A shaft without a shoulder must be kept from sliding back through its front ball bearing. This part does that, outside the bearing, and turns with the shaft.

Zero is the bearing's outer face, and forward is away from the motor. The shaft is hardened, 5.996 mm in diameter, and fully round for the first 2.5 mm forward; a flat begins there. The bearing's inner ring is 8.2 mm across. Its fixed outer ring begins at 8.6 mm, flush with the inner one, and must not be touched. The part has to stay inside a 13 mm bore in the machine's plate.

When a pinion is pressed on, 110 N pushes the shaft rearward. In service it is 5 N, at up to 12,000 rpm. The part is never removed. Indoor air, −30 to 100 °C; 30,000 a year.

The part is never removed, so friction can do the work, without a groove in the hardened shaft. The ring is 303, which cuts cleanly, and is turned, reamed and parted off in one chucking.

Its bore is 5.97 mm, an interference of 0.026 mm. At 1.3 mm thickness, less the 0.1 mm lead-in, it grips over 1.2 mm. To hold 110 N at a friction of 0.1 it needs 110 / (0.1 × π × 6 × 1.2) = 49 MPa. The interference would give about 290 MPa if the ring stayed elastic. It yields at the bore first, but the grip left should be well above the need; a push-off test has to confirm it.

A boss of 8 mm diameter, 0.2 mm high, bears on the inner ring alone. The rest, 11 mm across, clears the outer ring by that 0.2 mm and the plate's bore by 1 mm a side.

The model, in CadQuery:

```python
"""Front press ring. Its boss bears on the inner ring only.
z = 0 is the bearing's outer face, and forward is -z."""

import cadquery as cq

LEAD_IN = 0.3
RING_PRESS = 0.03
RING_EDGE = 0.1
FRONT_RING_D, FRONT_RING_T, FRONT_RING_BOSS = 11, 1.3, (8, 0.2)
SHAFT_D = 6


def revolved(*corners):
    """A round piece, from its (radius, z) corners."""
    return cq.Workplane("XZ").polyline(corners).close().revolve(360, (0, 0), (0, 1))


(boss_d, boss_h), bore, r, c = FRONT_RING_BOSS, (SHAFT_D - RING_PRESS) / 2, FRONT_RING_D / 2, RING_EDGE
result = revolved((bore, -FRONT_RING_T), (r - LEAD_IN, -FRONT_RING_T), (r, LEAD_IN - FRONT_RING_T), (r, -boss_h), (boss_d / 2, -boss_h),
                  (boss_d / 2, 0), (bore + c, 0), (bore, -c))
```
